Four sliding blocks keep the nut of a small screw actuator from turning: together they pass 6.0 N m from its carrier to the flat walls of a square aluminium bore while moving at up to 200 mm/s in grease. Measured from the axis, the wall is at 18.5 mm and the floor of each carrier pocket at 15.5 mm; the pocket is 2 mm deep and 22.2 mm square with 3.5 mm corners, and a shim pack of 0 to 0.8 mm, nominally 0.4 mm, goes under the block to suit the measured bore. Each block also carries a 6 x 2 mm magnet that works a switch outside the wall, and 1,600 blocks are made a year.

Acetal slides well on aluminium in grease and mills cleanly from sheet. The block is 22 mm square and drops into its pocket with 0.2 mm to spare; once inside the bore, the wall keeps it there. Its thickness follows from the gap: 18.5 - 15.5 - 0.4 of shim - 0.05 of play = 2.55 mm.

Torque presses on one edge of each block, so the middle does little. It is sunk 0.5 mm over a width of 12 mm to hold grease, which leaves a 5 mm land along each side. After the edge chamfer a land has about 91 mm², 8.2 mm from the block's middle: 6,000 / (4 x 8.2) = 183 N, or 2.0 MPa.

The magnet presses into a 5.9 mm hole. The sunk middle is 2.05 mm thick, so the 2 mm magnet stays clear of the wall.

The part in CadQuery (millimetres):

```python
"""Guide pad A."""

import cadquery as cq

EDGE = 0.5  # broken edges and lead-ins
MAGNET_PRESS = 0.1  # off the diameter of their holes in the pads
PAD_PROUD, PAD_PLAY = 1, 0.05  # from the carrier's flats to the body; play a side
SHIM_T = 0.4  # leaves of 0.05 and 0.13, from none to 0.8, to suit the gauged bore of the body
PAD_R, PAD_RELIEF = 3.5, 0.5  # corners; the sunk middle, which holds grease
MAGNET_D = 6

pad = (22, 22)  # width, length
pad_land = 5  # along each side of a pad: these take the nut's torque, at under 2 MPa once run in
pocket_depth = 2
pad_t = pocket_depth + PAD_PROUD - SHIM_T - PAD_PLAY


def make_guide_pad():
    """Its underside on z = 0; it slides along y, on the lands at its sides."""
    width, length = pad
    return (
        cq.Workplane("XY")
        .box(width, length, pad_t, centered=(True, True, False))
        .edges("|Z")
        .fillet(PAD_R)
        .faces(">Z")
        .chamfer(EDGE)
        .faces(">Z")
        .workplane()
        .hole(MAGNET_D - MAGNET_PRESS)
        .faces(">Z")
        .workplane()
        .rect(width - 2 * pad_land, length)
        .cutBlind(-PAD_RELIEF)
    )


result = make_guide_pad()
```
